Two parallel stainless rods, 10 mm thick and 38 mm apart between centres, rise aft at 15 degrees over a boat's tow hook and need a support near their free ends. It stands on the stainless base plate, 50 mm wide, at a spot where the rods' axes pass about 71 mm above the plate. Lengthwise it has only 23 mm of plate to stand on, between the end of the hook and a bolt head. A snatching tow line may press 1 kN down and 0.5 kN sideways on the rods. Ten a year, in salt spray.

A single plate of 5 mm stainless 316, cut from sheet, holds both rods and takes little of the 23 mm on the base. It is welded to rods and base, which are stainless too.

I set it square to the rods, so it leans by 15 degrees. The two holes can then be plain circles of 10.3, and the rods slide in with 0.15 all round before welding. The lean opens a wedge of 1.3 under the foot, which the weld fills.

The plate is 44 wide at the foot, leaving 3 on each side of the base for the weld, and widens to 60 at the top to give each hole nearly 5 of metal outside it. Sideways, 500 N at 69 above the foot gives 34,500 N mm. The foot's round corners leave 36.8 of its 44 standing on the base, so this goes over 5 x 36.8² / 6 = 1,129 mm³, or 31 MPa, which is little for 316. The downward push adds about 5. Corners are rounded by 4 for hands and lines.

The model, in FreeCAD:

```python
"""Guard prop, drawn flat: x across the boat, y up the plate, z aft along the rods. The origin lies midway between the rods' axes, and the foot 69 below it."""

import math
import FreeCAD as App
import Part
from FreeCAD import Vector

TOW_BASE = (330, 50, 6)
TOW_GUARD, TOW_GUARD_RISE, TOW_GUARD_Y = (10, 45, 290), 15, 19  # size, foot, arm
GUARD_PROP, GUARD_PROP_AT = (58, 5), 238  # width and sheet; its place along the arm


def rounded(points, radius, thickness):
    """A polygon with round corners."""
    corners = [Vector(x, y, 0) for x, y in points]
    plate = Part.Face(Part.makePolygon(corners + corners[:1])).extrude(Vector(0, 0, thickness))
    upright = [e for e in plate.Edges if e.BoundBox.ZLength > thickness / 2]
    return plate.makeFillet(radius, upright)


rise = math.radians(TOW_GUARD_RISE)
drop = GUARD_PROP_AT * math.tan(rise) + TOW_GUARD[0] / 2 / math.cos(rise)
prop = rounded(
    [
        (-TOW_BASE[1] / 2 + 3, -drop),
        (TOW_BASE[1] / 2 - 3, -drop),
        (GUARD_PROP[0] / 2 + 1, TOW_GUARD[0]),
        (-GUARD_PROP[0] / 2 - 1, TOW_GUARD[0]),
    ],
    4,
    GUARD_PROP[1],
)
for x in (-TOW_GUARD_Y, TOW_GUARD_Y):
    prop = prop.cut(Part.makeCylinder(TOW_GUARD[0] / 2 + 0.15, GUARD_PROP[1] + 2, Vector(x, 0, -1)))

result = prop
Part.show(result)
```
